A gas cylinder that carries part of a robot arm's weight pushes against the turret through a cross-piece on its rod, and swings with it.
- Datum: the swing axis, at the middle between two bearing blocks.
- The blocks' inner faces are 40 mm to each side. Each holds a PTFE-lined bush of 30 mm bore that runs from 40 to 65 mm.
- The rod meets the axis squarely at the middle. It is 35 mm thick and ends in a spigot 22 mm in diameter and 35 mm long, with an M12 thread in its end. A washer and screw come from behind.
- The rod's thrust is up to 20.7 kN, always toward this part.
- Swing: about 25°, with every stroke of the arm.
- Dusty hall; 300 a year.

The thrust enters in the middle and leaves at two bushes, so this is a short beam with round ends. I turn it from 42CrMo4, mill the middle and grind the journals, since lined bushes need a smooth shaft.

Each journal is 29.96 mm in diameter and carries 10.35 kN. With the reaction 13 mm from the body it bends at 51 MPa, and the bush bears 14 MPa.

The body is 69 mm in diameter and 79 mm long, which leaves 0.5 mm to each block. Two flats, 36 mm apart, give the rod's shoulder and the washer square seats. A 22 mm bore between them takes the spigot. Since the spigot is 1 mm shorter than the body is thick, the washer clamps the body and not the spigot's end. Across the bore the bending stress is about 60 MPa, with the thrust taken as a point load.

Blackening protects the surfaces outside the bushes.

The part in CadQuery (millimetres):

```python
"""Trunnion."""

import cadquery as cq

LEAD = 1  # lead-in chamfers of bores and spigots

FORK_GAP = 80
BUSH = (30, 34, 25)
ROD_SPIGOT = 22
TRUNNION_D = 70
TRUNNION_FLATS = 36
TRUNNION_HALF, TRUNNION_JOURNAL = FORK_GAP / 2 - 0.5, BUSH[0] - 0.04  # f7

journals = (
    cq.Workplane("XY")
    .circle(TRUNNION_JOURNAL / 2)
    .extrude(FORK_GAP / 2 + BUSH[2], both=True)
    .edges("%CIRCLE")
    .chamfer(LEAD)
)

trunnion = (
    cq.Workplane("XY")
    .circle(TRUNNION_D / 2 - 0.5)
    .extrude(TRUNNION_HALF, both=True)
    .edges("%CIRCLE")
    .chamfer(1)
    .union(journals)
)

# flats
trunnion = trunnion.intersect(
    cq.Workplane("XY").box(TRUNNION_FLATS, TRUNNION_D + 4, FORK_GAP + 2 * BUSH[2] + 10)
)

# rod's spigot
trunnion = (
    trunnion
    .cut(cq.Workplane("YZ").circle(ROD_SPIGOT / 2).extrude(TRUNNION_FLATS, both=True))
    .faces("<X")
    .edges("%CIRCLE")
    .chamfer(LEAD)
)

result = trunnion
```
